A router's user clamps each cutter by tightening this nut, which pushes a slit collet into the shaft's taper. On loosening, it must pull the collet out again. Stations in mm, back from the collet's front face.
- Collet, ER20: front cone at 30° to the axis, growing to a 21 head at 4.8; behind the head a groove, 17.4 across, to 7.6. The head can be squeezed slightly.
- The collet clips into the nut by hand. Closing by up to 1 on its diameter, it slides 0.9 forward in the nut, and the nut moves 4.4 further back.
- Shaft: M25 × 1.5, starting at 11.2 and 14 long.
- Spanner: 30 mm, up to 80 N·m.
- 18,000 rpm; balanced by itself.
- At most 40 across; the shaft's spanner flats begin at 27.7 and must stay free.
- 3,000 a year.

Pulling the collet out takes something behind its head, yet the head has to get past it. An off-centre lip does both. Its bore is 20.5 mm, so the 21 mm head springs through, and it lies 1.25 mm off the axis, so on one side it reaches 1.5 mm behind the head.

That lip would unbalance the nut at 18,000 rpm. The room just before it, 23.4 mm across, is therefore cut 0.7 mm off centre the other way, and a small dimple in the rim takes the remainder.

The nut is turned from 42CrMo4 and hardened, because the 30° seat slides on the collet under load at every tool change. It is 34 mm across and 19.5 mm long, ending before the shaft's flats even when closed. A 30 mm hexagon covers the front 9 mm. A relief ahead of the thread gives the threading tool room to run out.

The part in build123d (millimetres):

```python
"""Collet nut."""

from math import radians, tan
from build123d import *

ER_THREAD = 25
COLLET_D = 21
COLLET_CONE = 4.8
COLLET_FACE = COLLET_D - 2 * COLLET_CONE * tan(radians(30))
NUT_D, NUT_L, HEX, HEX_L = 34, 19.5, 30, 9
SEAT_L, LIP, NUT_RELIEF = 3.3, (5.1, 6.5), 9.5  # the lip lets the collet close by 1
LIP_D, LIP_OFFSET = 20.5, 1.25  # the collet's head springs through; the lip reaches 1.5 behind it
LIP_BORE = LIP_D - 2 * LIP_OFFSET
ROOM_D = 23.4  # before the lip, off centre the other way by as much as balances it
ROOM_OFFSET = LIP_OFFSET * (LIP_D / ROOM_D) ** 2 * (LIP[1] - LIP[0]) / (LIP[0] - SEAT_L) - 0.04  # the dimple takes the rest
NUT_OUT, SEAT_D = [(NUT_D, NUT_L, 2, 0.6)], COLLET_FACE + 2 * SEAT_L * tan(radians(30))
DIMPLE_AT, DIMPLE_D = 15.5, 3  # the last correction, on the balancing machine
ON_FLOOR = (Align.CENTER, Align.CENTER, Align.MIN)


def steps(start, rows, bore=False):
    """The (diameter, z) corners of turned steps; z = 0 at station start."""
    corners, z, way = [], 0, 2 if bore else -2
    for k, (d, end, *chamfers) in enumerate(rows):
        first, last = chamfers or (0, 0)
        near = [row[0] for row in rows[max(k - 1, 0):k + 2]]
        foot = [next((n for n in near if c and abs(d + way * c - n) < 0.1), d + way * c) for c in (first, last)]  # a chamfer runs out on its neighbour
        for corner in [(foot[0], z), (d, z + first), (d, end - start - last), (foot[1], end - start)]:
            if corner not in corners:
                corners.append(corner)
        z = end - start
    return corners


def half_section(outside, inside=None):
    """The face between two lists of (diameter, z), to revolve about Z."""
    inside = inside or [(0, z) for d, z in (outside[0], outside[-1]) if d]
    with BuildSketch(Plane.XZ) as half:
        Polygon(*[(d / 2, z) for d, z in outside + inside[::-1]], align=None)
    return half.sketch


inside = [(COLLET_FACE, 0), (SEAT_D, SEAT_L), (SEAT_D, LIP[0]), (LIP_BORE - 0.1, LIP[0]), (LIP_BORE - 0.1, LIP[1]),
          (ER_THREAD + 0.5, LIP[1]), (ER_THREAD + 0.5, NUT_RELIEF), (ER_THREAD, NUT_RELIEF), (ER_THREAD, NUT_L)]
with BuildPart() as nut:
    revolve(half_section(steps(0, NUT_OUT), inside), Axis.Z)
    with Locations((0, -LIP_OFFSET, LIP[0])):
        Cylinder(LIP_D / 2, LIP[1] - LIP[0], align=ON_FLOOR, mode=Mode.SUBTRACT)
    with Locations((0, ROOM_OFFSET, SEAT_L)):
        Cylinder(ROOM_D / 2, LIP[0] - SEAT_L, align=ON_FLOOR, mode=Mode.SUBTRACT)
    with BuildSketch(Plane.YZ):
        Polygon((HEX / 2, 0), (HEX / 2 + 3, 0), (HEX / 2 + 3, HEX_L + 3), (HEX / 2, HEX_L), align=None)
    flat = extrude(amount=NUT_D / 2, both=True, mode=Mode.PRIVATE)
    with PolarLocations(0, 6):
        add(flat, mode=Mode.SUBTRACT)
    with Locations(Plane((0, NUT_D / 2, DIMPLE_AT), z_dir=(0, -1, 0))):
        Cone(DIMPLE_D / 2, 0, DIMPLE_D / 2 * tan(radians(30)), align=ON_FLOOR, mode=Mode.SUBTRACT)

result = nut.part
```
